Tray under a survey drone, carrying the battery on top and the camera below. 300 a year, outdoors.

Datum: battery centre, nose to +y, mm.
- Six M4 posts hold it: (±88.4, ±103.9), (±88.4, 0).
- Battery: 152 x 190 x 66, 4 kg, centred on 6 thick cushions. It is lifted out rearward by hand, with 13 free above it on the way, and must not slide back. Straps 20 wide pass at y = ±60.
- Camera rail below: M4 at (±24, ±36), 5 kg.
- Walls 2 thick stand on the tray, with 14 long tenons at (±80.5, ±86) along y and (±45, 96) along x.
- Voltage regulator on top, shedding 5 W: M4 at (14, 113) and (54, 113). Sockets, 16 diameter: (-14, 113), (-42, 113). Aerials, M6: (±80, 117).
- Connector bracket: M4 at (90, -20). Its web stands at x = 109.5.

Battery and camera bend this tray between its posts, so it needs a stiff sheet. It must also take up the regulator's heat. Aluminium does both; I use 3 mm 5052-H32, which bends without cracking.

The two weights put 88 N on a span of 177 mm, a moment of 3.9 N m. Two windows of 64 x 32 mm save weight and leave 157 mm of flat sheet across the middle: at most 17 MPa for each g.

A lip 16 mm high and 140 mm wide is bent up at the rear, 2 mm behind the pack. The pack already stands 6 mm up on its cushions, so a lift of 11 mm clears the lip, within the 13 mm available. Notches at both ends of the lip let the bend run out cleanly.

All holes and the slots for tenons and straps are laser cut in the flat, so one bend finishes the shape. The tray is 192 mm wide and clears the connector's web by 13.5 mm.

The part in build123d (millimetres):

```python
"""Battery tray."""

import math
from build123d import *

CLEAR = {3: 3.4, 4: 4.5}  # clearance holes
JOINT_R = 174
SOCKET_BACK = -75
SOCKET_NECK = -33
WEB_T = 10
SOCKET_SCREWS = (SOCKET_BACK + WEB_T / 2, SOCKET_NECK - WEB_T / 2)
SOCKET_SCREW_Y = 11


def on_diagonal(x, y):
    """A point of the front right arm joint, in the frame."""
    return (JOINT_R + x - y) / math.sqrt(2), (JOINT_R + x + y) / math.sqrt(2)


def four(x, y):
    return [(x, y), (x, -y), (-x, -y), (-x, y)]


CORNER_POST = on_diagonal(SOCKET_SCREWS[1], SOCKET_SCREW_Y)
POSTS = four(*CORNER_POST) + [(CORNER_POST[0], 0), (-CORNER_POST[0], 0)]
TRAY_T = 3
TRAY_X = 96
TRAY_Y = (-112, 127)
TRAY_WINDOW = (64, 32, 68)
TRAY_CORNER, LIP_Y, LIP_W, LIP_H, LIP_BEND, LIP_RELIEF = 12, -97, 140, 16, 3, 4  # the pack is lifted over the tray's rear lip, and strapped down behind it
SIDE_X = 80.5
STOP_Y = 96
TENON_L = 14
SIDE_FEET = 86
STOP_TENONS = 45
MORTISE_W = 2.5
BATTERY = (152, 190, 66)
STRAP_Y = 60
STRAP_W = 20
STRAP_T = 1.5
RAIL_SCREWS = (24, 36)
MAIN_Y = -20
SOLE_SCREW = (90, MAIN_Y)
AERIALS, AERIAL_HOLE = [(80, 117), (-80, 117)], 6.5  # they hang from the tray's front corners, below the pack
OUTLET_D = 16
OUTLETS = [(-14, 113), (-42, 113)]  # the payload's supply, and its signals
FINNED_AT = (34, 113)
FINNED_SCREWS = [(20, 0), (-20, 0)]


def rounded(corners):
    """A face through corners (x, y, radius), each rounded."""
    arcs = []
    for a, b, c in zip(corners[-1:] + corners, corners, corners[1:] + corners[:1]):
        p = Vector(b[:2])
        u, v = (Vector(a[:2]) - p).normalized(), (Vector(c[:2]) - p).normalized()
        half = math.radians(u.get_angle(v)) / 2
        arcs.append((p + u * b[2] / math.tan(half), p + (u + v).normalized() * (b[2] / math.sin(half) - b[2]), p + v * b[2] / math.tan(half)))
    edges = [e for arc, after in zip(arcs, arcs[1:] + arcs[:1]) for e in (Edge.make_three_point_arc(*arc), Edge.make_line(arc[2], after[0]))]
    face = Face(Wire(edges))
    return face if face.normal_at().Z > 0 else -face


def both_sides(half):
    return half + [(-x, *rest) for x, *rest in half[::-1] if x]


def bent_strip(foot, leg, angle, radius, t):
    """The section of a bent strip: its foot lies on y = 0 and ends at x = 0, where the bend begins."""
    at = lambda r, a: Vector(r * math.sin(math.radians(a)), radius + t - r * math.cos(math.radians(a)))
    on = Vector(math.cos(math.radians(angle)), math.sin(math.radians(angle))) * leg
    outer, inner = ([at(r, a) for a in (0, angle / 2, angle)] for r in (radius + t, radius))
    sides = [Wire.make_polygon(p, close=False) for p in ([outer[2], outer[2] + on, inner[2] + on, inner[2]], [inner[0], (-foot, t), (-foot, 0), outer[0]])]
    return Face(Wire([Edge.make_three_point_arc(*outer), Edge.make_three_point_arc(*inner), *sides[0].edges(), *sides[1].edges()]))


def mortises(along_x, along_y):
    return [Pos(x, y) * Rot(0, 0, turn) for places, turn in ((along_x, 0), (along_y, 90)) for x, y in places]


LIP_ROOT = LIP_Y + LIP_BEND  # where the bend begins


def tray_blank(tongue):
    """The tray lying flat, with a tongue of this length for its lip."""
    (rear, front), side, nook = TRAY_Y, LIP_W / 2, LIP_RELIEF / 2 - 0.1
    with BuildSketch() as blank:
        add(rounded(both_sides([(TRAY_X - TRAY_CORNER, front, 8), (TRAY_X, front - TRAY_CORNER, 8), (TRAY_X, rear, 8), (side + LIP_RELIEF, rear, 4),
                                (side + LIP_RELIEF, LIP_ROOT + LIP_RELIEF, nook), (side, LIP_ROOT + LIP_RELIEF, nook), (side, LIP_ROOT - tongue, 4)])))
        with Locations(*mortises([(STOP_TENONS, STOP_Y), (-STOP_TENONS, STOP_Y)], four(SIDE_X, SIDE_FEET))):
            SlotCenterToCenter(TENON_L + 0.2, MORTISE_W, mode=Mode.SUBTRACT)
        with Locations(*mortises([], four((BATTERY[0] + STRAP_T) / 2, STRAP_Y))):
            SlotCenterToCenter(STRAP_W + 1, 2 * STRAP_T, mode=Mode.SUBTRACT)
        with Locations((0, TRAY_WINDOW[2]), (0, -TRAY_WINDOW[2])):
            RectangleRounded(*TRAY_WINDOW[:2], 8, mode=Mode.SUBTRACT)
        screws = POSTS + four(*RAIL_SCREWS) + [SOLE_SCREW] + [(FINNED_AT[0] + x, FINNED_AT[1] + y) for x, y in FINNED_SCREWS]
        for d, places in ((CLEAR[4], screws), (OUTLET_D + 0.2, OUTLETS), (AERIAL_HOLE, AERIALS)):
            with Locations(*places):
                Circle(d / 2, mode=Mode.SUBTRACT)
    return blank.sketch


blank = tray_blank(LIP_H)
with BuildPart() as tray:
    with BuildSketch():
        add(blank)
        with Locations((0, LIP_ROOT)):
            Rectangle(LIP_W + LIP_RELIEF, 2 * LIP_H, align=(Align.CENTER, Align.MAX), mode=Mode.SUBTRACT)
    extrude(amount=TRAY_T)
    with BuildSketch(Plane((0, LIP_ROOT, 0), (0, -1, 0), (-1, 0, 0))):
        add(bent_strip(1, LIP_H - LIP_BEND, 90, LIP_BEND, TRAY_T))
    extrude(amount=LIP_W / 2, both=True)
    fillet(tray.edges().filter_by(Axis.Y).group_by(Axis.Z)[-1], 4)

result = tray.part
```
